This is the rocking stick of a toy's joystick, three to a toy and 300,000 a year. It tilts 18° each way about an axis that serves as datum, in two saddles bored 3.2 mm that lie 5 to 6.6 mm either side of the middle. Above, it passes a slot 8.4 mm wide whose end stops it 9.4 mm over the axis. A ball knob, centred 30 mm up, has a 5 mm socket that starts 4 mm below the ball's centre and is 10.4 mm deep.

From below, an 8 mm spring plunger presses with 7 N at 2.6 mm under the axis and must bring the stick upright; its crown may carry a 0.5 mm moulding stub in the middle. Switch leaves 3.2 mm wide lie 8.6 mm to either side. They rest 3.9 mm under the axis, trip at 5.3 and may go to 5.9. Children push the ball with 50 N.

Leaning on the ball decides the stem. From the slot's end to the ball is 20.6 mm, so 50 N bends it with 1,030 N mm. An 8 mm stem with a 3.6 mm core, in ABS, sees 23 MPa there. The core keeps the stem's wall near 2 mm, so the stem cools evenly, and its open foot gives the plunger's stub room. The tip is solid, almost 5 mm thick; it cools last and may sink a little, where the cement fills it.

The pivot takes 110 N at the same push, or 55 N on each 4 mm trunnion. About 1 mm out from the hub that is 9 MPa.

A push along the axis is worse. The stem leans on the slot's side, and the trunnions bind in their bores at 0.9°, before the hub can brace itself on a saddle. They take the 1,030 N mm between the saddles' outer edges, 13.2 mm apart: 78 N on each, 1.8 mm out from the hub. Trunnions of 3 mm, which would suit the 3.2 mm bores, would see 53 MPa there, and ABS yields near 40 MPa. So they are 4 mm thick and see 22 MPa. They don't enter a 3.2 mm bore: the saddles' designer is asked to bore them 4.2 mm, which keeps the play at 0.2 mm.

The foot is a flat bar 21.2 mm long. Flat on the flat plunger, it centres itself. At 18° its end reaches 5.75 mm below the axis, past the trip point and short of the leaf's limit.

The top steps down to a tip just under 5 mm, for cement in the knob. The mould parts through the trunnions, and a pin forms the core.

CAD program (CadQuery, mm):

```python
"""Lever."""

import cadquery as cq
from math import radians, tan

WALL = 2
FINE = 0.5  # draft on ribs, bosses and bores
PIN_DRAFT = 0.6
PLAY = 0.2
STEM_D, STEM_CORE_D = 8, 3.6  # 50 N on the knob bend it with 23 MPa
STEM_TIP_D, GLUE_GAP = 5, 0.06
KNOB_RISE = 30
KNOB_SOCKET = 4
ROCKER_L, ROCKER_T = 10.6, 2.6
TRUNNION_D = 4  # 50 N on the knob, along the axis, bend them with 22 MPa; the saddles must be bored 4.2, not 3.2
SADDLE_Y = 5


def lean(height, draft):
    return abs(height) * tan(radians(draft))


shoulder = KNOB_RISE - KNOB_SOCKET
tip = (STEM_TIP_D - GLUE_GAP) / 2

rocker = cq.Workplane("XY").rect(2 * ROCKER_L, 4).extrude(-ROCKER_T)
foot = cq.Workplane("XY").rect(STEM_D + 0.4, 2 * (SADDLE_Y - PLAY)).extrude(-ROCKER_T)
trunnions = cq.Workplane("XZ").circle(TRUNNION_D / 2).extrude(SADDLE_Y + WALL, both=True)
hub = cq.Workplane("XZ").circle((TRUNNION_D + 1) / 2).extrude(SADDLE_Y - PLAY, both=True)  # the hub stays inside the foot's depth
stem = (
    cq.Workplane("XZ")
    .polyline([
        (0, 0),
        (STEM_D / 2, 0),
        (STEM_D / 2 - lean(shoulder, FINE), shoulder),
        (tip, shoulder),
        (tip - lean(6.5, PIN_DRAFT), shoulder + 6.5),
        (tip - 0.45, shoulder + 7),
        (0, shoulder + 7),
    ])
    .close()
    .revolve(360, (0, 0, 0), (0, 1, 0))
)
core = (
    cq.Workplane("XY", origin=(0, 0, -ROCKER_T))
    .circle(STEM_CORE_D / 2)
    .extrude(ROCKER_T + shoulder - WALL, taper=FINE)
)

result = rocker.union(foot).union(trunnions).union(hub).union(stem).cut(core)
```
